The outer shell of a mower rests on four sprung plungers, which rise when someone lifts it. Each plunger leaves the sealed lid through this part. 40,000 are needed a year.

Heights are from the lid's seat, a level face of 49 x 25 mm.
- Well below: bore 19.4 mm, with a 19 x 1.5 mm O-ring in a rebate 1.1 mm deep round its mouth.
- Bosses for 2.9 mm screws at x ±19.
- Nylon plunger: 10 mm shank, stroke 5 mm up. A 12.6 mm step, 5 mm down at rest, must end the stroke here.
- Return spring, 15.6 mm outside, pushes up against the part from inside the well.
- Rubber bellows: cuff of 14.9 mm bore, 5 mm long, to be gripped tightly above the seat.
- A coil begins 9 mm above the seat.
- Pull: 100 N, if the whole mower hangs from one post. Rain and dust outside.

The plunger must slide without grease for years, and acetal runs well against nylon. Injection moulding makes guide, seal face and stop together.

A 2.5 mm flange of 47 x 24 mm presses the O-ring into its rebate by a quarter. Under it a 1.5 mm ring enters the well with 0.1 mm a side, which centres the part, and the return spring sits inside that ring.

The sleeve above is 16 mm across, so the bellows' cuff is stretched by about 0.5 mm a side. It ends at 8 mm, clear of the coil. Its 10.4 mm bore guides the plunger over these 8 mm, with a lead-in at the lower end.

The plunger's step stops against the underside. A pull of 100 N gives each screw 50 N; at the edge of the ring, 9.4 mm from the screw, the flange sees 50 x 9.4 / 25 = 19 MPa, well within acetal's strength.

The part in OpenSCAD (millimetres):

```openscad
// Post cap.

$fn = 96;

THIN = 2.5;
DRAFT = 1;
SMALL_CLEAR = 3.2;
WELL_D = 19;
POST_SCREW_X = 19;
PLUNGER_D = 10;
COIL_Z = 9;
BELLOWS_SEAT = 16;
LIFT_SPRING = [15.6, 1];  // outside, wire

eps = 0.01;  // overlap between bodies, and of cutters past the faces they open

// A round boss or core pin, d across at z0, that narrows toward z1.
// It starts eps behind z0.
module peg(d, z0, z1, draft = DRAFT) {
    rotate_extrude()
        polygon([
            [0, z0 - sign(z1 - z0) * eps],
            [d / 2, z0 - sign(z1 - z0) * eps],
            [d / 2, z0],
            [d / 2 - abs(z1 - z0) * tan(draft), z1],
            [0, z1]
        ]);
}

// A hole from z0 to z1 with a lead-in at z0.
// It starts eps behind z0.
module bore(d, z0, z1, lead = 0.5) {
    rotate_extrude()
        polygon([
            [0, z0 - sign(z1 - z0) * eps],
            [d / 2 + lead, z0 - sign(z1 - z0) * eps],
            [d / 2 + lead, z0],
            [d / 2, z0 + sign(z1 - z0) * lead],
            [d / 2, z1],
            [0, z1]
        ]);
}

// A block with round corners, w by l at z0, that narrows up toward z1.
module pad(w, l, r, z0, z1, draft = DRAFT) {
    hull()
        for (x = [-1, 1], y = [-1, 1])
            translate([x * (w / 2 - r), y * (l / 2 - r), z0])
                cylinder(h = z1 - z0, r1 = r, r2 = r - (z1 - z0) * tan(draft));
}

difference() {
    union() {
        pad(2 * POST_SCREW_X + 9, 24, 9, 0, THIN);
        peg(BELLOWS_SEAT, THIN, COIL_Z - 1);
        peg(WELL_D + 0.2, 0, -1.5);
    }
    bore(PLUNGER_D + 0.4, 0, COIL_Z);
    peg(LIFT_SPRING[0] + 0.6, -1.5, 0);
    for (x = [POST_SCREW_X, -POST_SCREW_X])
        translate([x, 0, -eps])
            cylinder(h = THIN + 2 * eps, d = SMALL_CLEAR);
}
```
